- Carries two drive motors side by side inside a crawler's hull; the whole unit is fitted from below.
- Datum: midway between the motor axes, on the motors' mounting face; x across, y up, z forward.
- Motors at x = ±20, 0.56 kg each: 16 mm pilot, four M3 threads 6.5 mm deep on a 26 mm circle at 45°.
- Hull: side walls at x = ±40; an 8 mm ceiling web at y = 25 with M3 threads at x = ±36.4, z = 4.
- In front, a clutch carrier ends at z = 8, with M4 threads at x = ±13 and ±27, y = 21. The clutches themselves begin at z = 9.
- Clutch wires pass at x = 0, y = 18 in a 9 mm bush.
- Each motor reacts up to 6.5 N m; in a pivot turn both add.
- Dry gas inside; 150 a year.

The motors and the clutch carrier meet this plate on two parallel faces, so it is milled from 8 mm of 6061-T6, which fills the space up to the clutch carrier exactly.

The clutches start 1 mm further on, so no screw head may stand out. The motor screws sit in 3.2 mm recesses with 4.8 mm of metal under their heads. An M3 x 10 then has 5.2 mm of thread in the motor. Two 16 mm bores centre the motors.

The plate hangs from two ears, 10 mm high, that reach to 0.2 mm from the hull's walls. Below them it narrows to 66.6 mm, so the M3 screws and a key can come up from underneath.

In a pivot turn the motors twist the plate with 13 N m. Across the ears that is 13 / 0.0728 = 179 N on each screw, even without help from the four M4 screws that tie it to the clutch carrier.

The part in CadQuery (millimetres):

```python
"""Motor plate."""

import cadquery as cq

CLEARANCE = {2: 2.4, 2.5: 2.9, 3: 3.4, 4: 4.5, 5: 5.5, 6: 6.6}
COUNTERBORE = {2: 4.2, 2.5: 4.9, 3: 6, 4: 8}
LEAD_IN = 0.3
BAY = 40
WEB_LOW = 25
MOTOR_X, MOTOR_PLATE, MOTOR_PCD, CLUTCH_WIRE_Z = 20, 8, 26, 18
BULKHEAD_FOOT = 16
MOTOR_EAR = 10
MOTOR_EAR_X = 36.4
MOTOR_SCREWS = [(s * MOTOR_EAR_X, 4) for s in (-1, 1)]
MOTOR_TIES = [(s * MOTOR_X + t * 7, 21) for s in (-1, 1) for t in (-1, 1)]


def both_sides(half):
    return half + [(-x, y) for x, y in reversed(half)]


# A wall across the motor bay, hung by its ears
ear, waist = WEB_LOW - MOTOR_EAR, MOTOR_EAR_X - 3.1
outline = both_sides([(waist, -BULKHEAD_FOOT), (waist, ear), (BAY - 0.2, ear), (BAY - 0.2, WEB_LOW)])
top = cq.Workplane("XY", origin=(0, 0, MOTOR_PLATE))

# The fitted bores with their lead-in
part = (
    cq.Workplane("XY")
    .polyline(outline)
    .close()
    .extrude(MOTOR_PLATE)
    .copyWorkplane(top)
    .pushPoints([(-MOTOR_X, 0), (MOTOR_X, 0)])
    .hole(16)
    .faces("<Z")
    .edges("%CIRCLE")
    .chamfer(LEAD_IN)
)

# Two units are screwed to the face at z = 0
for s in (-1, 1):
    part = (
        part.copyWorkplane(top)
        .center(s * MOTOR_X, 0)
        .polarArray(MOTOR_PCD / 2, 45, 360, 4)
        .cboreHole(CLEARANCE[3], COUNTERBORE[3], MOTOR_PLATE - 4.8)
    )

part = (
    part.copyWorkplane(cq.Workplane("XZ", origin=(0, WEB_LOW, 0)))
    .pushPoints(MOTOR_SCREWS)
    .circle(CLEARANCE[3] / 2)
    .cutBlind(MOTOR_EAR)
)
part = part.copyWorkplane(top).pushPoints([(0, CLUTCH_WIRE_Z)]).hole(9)
part = part.copyWorkplane(top).pushPoints(MOTOR_TIES).hole(CLEARANCE[4])

result = part
```
